A small motor lies loose in the open collar of a gearbox, and your part keeps it there. It must go on and come off by hand. The datum is the motor's front face, on its axis, with distances toward its tail.

The motor weighs 17 g and has flats 15.1 mm apart. It ends at 25.4, where a boss 10 mm across stands out. On one flat two solder tabs rise, 11.2 mm apart, between 20.6 and 22.2. The collar's flats are 8.65 mm either side of the axis and end at 11.5. Each carries a hook 4.6 mm wide: its post stands from 7.0 to 10.5, and its nose points 1.8 mm forward with 1.15 mm of room below.

The car may hit a wall at 0.3 m/s, motor tail first; stopping within 1 mm, the motor then pulls with about 0.8 N. We need 40,000 a year.

To get past a hook's nose, each end has to stretch 1.8 mm beyond its fitted length, 10% of its 18 mm leg. Rigid plastics would yield or crack, so this is moulded TPU, a U formed over a core with two slides.

The wall is 1 mm, which slips under the hooks' noses. Each leg ends in an ear 13 mm wide, with a window 5.4 mm across for the hook. Behind the ears the legs narrow to 9.7 mm, because one of them runs between the solder tabs and needs about half a millimetre either side. At the tail they widen again to go round a 10.2 mm hole for the boss, which also keeps the strap centred.

I make the U 0.4 mm too short, so it always presses the motor home. In the legs alone that would be 2.2% of stretch and, at a modulus near 50 MPa, 0.022 x 50 x 9.7 = 10.7 N a leg. But the corners at the tail stand 0.4 mm clear of the motor's flats and bend inward first. Each corner gives about 0.15 mm per newton and its leg 0.04, so the pull is nearer 0.4 / 0.19 = 2 N a leg. The two legs together still pull about five times the 0.8 N of a bump. How much of that creeps away has to be tested.

The part in build123d (millimetres):

```python
"""Motor strap: x runs toward the motor's tail, with the motor's front face at x = 26.2 (CASE_FRONT); z runs across its flats."""

from build123d import *

UP = (Align.CENTER, Align.CENTER, Align.MIN)
SIDES = (-1, 1)  # left, right
CASE_FRONT = 26.2
CASE_H = 22.4
COLLAR_END, COLLAR_HALF = 37.7, 8.65
HOOK_W = 4.6
HOOK_FACE = 33.2
HOOK_END = 36.7
MOTOR_FLATS = 15.1
MOTOR_CAN_L = 20.2
MOTOR_CAP_L = 5.2
MOTOR_BOSS = 10
MOTOR_L = MOTOR_CAN_L + MOTOR_CAP_L
STRAP_T, STRAP_W, EAR_W, EAR_START, EAR_END, STRAP_R = 1, 9.7, 13, 29.9, 39.2, 3.5
EAR_MARK_AT, EAR_MARK_D = (33.4, 4.6), 2.4
STRAP_PULL = 0.4  # it is this much too short, and so presses the motor home
STRAP_RING = CASE_FRONT + MOTOR_L - 0.5  # by here it has widened to go round the motor's boss


def both_sides(at):
    return [(at[0], s * at[1]) for s in SIDES]


def strap_section(grow):
    """The room that the strap encloses, grown by so much: x along the motor, y across its flats."""
    back = CASE_FRONT + MOTOR_L - STRAP_PULL
    with BuildSketch() as section:
        half = [(EAR_START, COLLAR_HALF + 0.1 + grow), (COLLAR_END + 0.5, COLLAR_HALF + grow), (back + grow, MOTOR_FLATS / 2 + 0.4 + grow)]
        Polygon(*[(x, -y) for x, y in half], *reversed(half), align=None)
        fillet(section.vertices().group_by(Axis.X)[-1], STRAP_R - STRAP_T + grow)
    return section.sketch


with BuildPart() as strap:
    extrude(Plane.XZ * (strap_section(STRAP_T) - strap_section(0)), EAR_W / 2, both=True)
    with BuildSketch() as plan:
        half = [(EAR_START, EAR_W / 2), (EAR_END, EAR_W / 2 - 0.15), (EAR_END + 1, STRAP_W / 2), (STRAP_RING - 3, STRAP_W / 2), (STRAP_RING, EAR_W / 2 - 0.1), (STRAP_RING + 3, EAR_W / 2 - 0.15)]
        Polygon(*[(x, -y) for x, y in half], *reversed(half), align=None)
        fillet(plan.vertices().group_by(Axis.X)[0], 1.2)
        with Locations((HOOK_FACE, 0)):
            Rectangle(HOOK_END - HOOK_FACE + 0.6, HOOK_W + 0.8, align=(Align.MIN, Align.CENTER), mode=Mode.SUBTRACT)
    extrude(amount=CASE_H, both=True, mode=Mode.INTERSECT)
    with Locations(Plane.YZ.offset(CASE_FRONT + MOTOR_L)):
        Hole((MOTOR_BOSS + 0.2) / 2, 2)
    for plane in (Plane.XY, Plane.XY.reverse()):  # ejector marks on the ears
        with Locations(plane.offset(COLLAR_HALF + STRAP_T - 0.1)), Locations(*both_sides(EAR_MARK_AT)):
            Cylinder(EAR_MARK_D / 2, STRAP_T, align=UP, mode=Mode.SUBTRACT)

result = strap.part
```
